- Job: the tune carrier of a small music movement. It turns once in about 16 s and plucks steel teeth.
- Datum: the turning axis, and the shell's left end at x = 0. The two end caps' flanges stand 17 mm apart.
- Teeth: 18, each 0.5 mm wide, at a pitch of 0.9 mm, the first centred at x 0.85. Their tips are 6.6 mm from the axis horizontally, with undersides 1.15 mm or more above it. Pluckers should pass the tips by 0.1 to 0.2 mm.
- Tune: 51 notes within 49 successive quavers, and a pause before the repeat; 54 steps a turn.
- Caps: plugs 11.88 mm across and 3 mm long, pressed in. The left one has a key 1.14 mm wide and 0.9 mm long, to fix the angle.
- Each pluck takes up to about 0.44 N.
- Indoors. Yearly need: 100,000.

Setting 51 separate pins would be slow at this volume, so the pins are formed from the wall itself. A flat strip of 0.6 mm brass C260 has its pins half sheared up, and is then curled into a tube with a butt seam.

The pins are 0.5 mm across and 0.36 mm high. That is less than the sheet's thickness, so each stays joined to the wall. On a 13 mm shell their tips run at 6.86 mm radius. At 1.15 mm above the axis this is √(6.86² − 1.15²) = 6.76 mm out, or 0.16 mm past a tooth's tip.

The 54 rows are 0.76 mm apart. The seam lies in the pause, 1.9 mm from the nearest row of pins. A notch at the seam, 1.2 mm wide, takes the cap's key and so sets the tune's angle to the gear. The bore is 11.8 mm, which gives the plugs 0.08 mm of grip.

CAD program (FreeCAD, mm):

```python
"""Drum shell. The drum's pieces lie along their own z, which is the movement's x. The shell's left end, the brief's x = 0, is at z = 27. The seam is at angle 0."""

import FreeCAD as App
import Part
from FreeCAD import Vector

SHELL_D = 13
SHELL_T = 0.6
SHELL_X = (27, 44)
SEAM = 0.04
NOTCH = (1.2, 1.8)
PIN_D, PIN_H, PIN_ROWS, FIRST_ROW = 0.5, 0.36, 54, 3.5  # half sheared from inside, one row a quaver
NOTES = "C5 D5 E5 F5 G5 B5 D6 D6a E6 E6a E6b F6 G6 A6 A6a A6b B6 C7".split()  # a, b: twin teeth, for quick repeats
TOOTH_PITCH, SLIT = 0.9, 0.4  # slits as wide as the thinnest saw
COMB_X = 27.6
TUNE = """E6 E6b G6+C5 - G5 E6 E6b - G6+C5 - E5 - E6a+G5 G6 C7+C5 - B6+G5 - B5 A6 A6b+D5 - G6+F5 - D6+G5 E6a
          F6+D5 - D6a+G5 - D6+F5 E6 F6+D5 - F5 - D6a+B5 F6 B6+G5 A6a G6+F5 - B6+G5 - C7+C5 - G5 - E6+E5""".split()


def tooth_x(note):
    """Middle of a tooth, from the comb's bass side."""
    return NOTES.index(note) * TOOTH_PITCH + (TOOTH_PITCH - SLIT) / 2


PINS = [(FIRST_ROW + k, COMB_X + tooth_x(note)) for k, chord in enumerate(TUNE) for note in chord.split("+") if note in NOTES]


def pins(radius):
    """A radial cylinder for every pin, from just under the radius to the pin's height over it."""
    return [
        Part.makeCylinder(PIN_D / 2, PIN_H + 0.1, Vector(radius - 0.1, 0, x), Vector(1, 0, 0)).rotated(
            Vector(0, 0, 0), Vector(0, 0, 1), row * 360 / PIN_ROWS
        )
        for row, x in PINS
    ]


outside, inside = SHELL_D / 2, SHELL_D / 2 - SHELL_T
seam = Part.makeBox(SHELL_D, SEAM, SHELL_X[1], Vector(0, -SEAM / 2, SHELL_X[0]))

notch_r = NOTCH[0] / 2
notch_top = SHELL_X[0] + NOTCH[1]
notch_bottom = SHELL_X[0] - NOTCH[1]
left = Vector(0, -notch_r, notch_top - notch_r)
right = Vector(0, notch_r, notch_top - notch_r)
arc = Part.Arc(left, Vector(0, 0, notch_top), right).toShape()
sides = Part.makePolygon([right, Vector(0, notch_r, notch_bottom), Vector(0, -notch_r, notch_bottom), left])
notch = Part.Face(Part.Wire([arc] + sides.Edges)).extrude(Vector(SHELL_D, 0, 0))

length = SHELL_X[1] - SHELL_X[0]
base = Vector(0, 0, SHELL_X[0])
shell = Part.makeCylinder(outside, length, base).cut(Part.makeCylinder(inside, length, base))
result = shell.cut(seam).cut(notch).fuse(pins(outside)).cut(pins(inside))
Part.show(result)
```
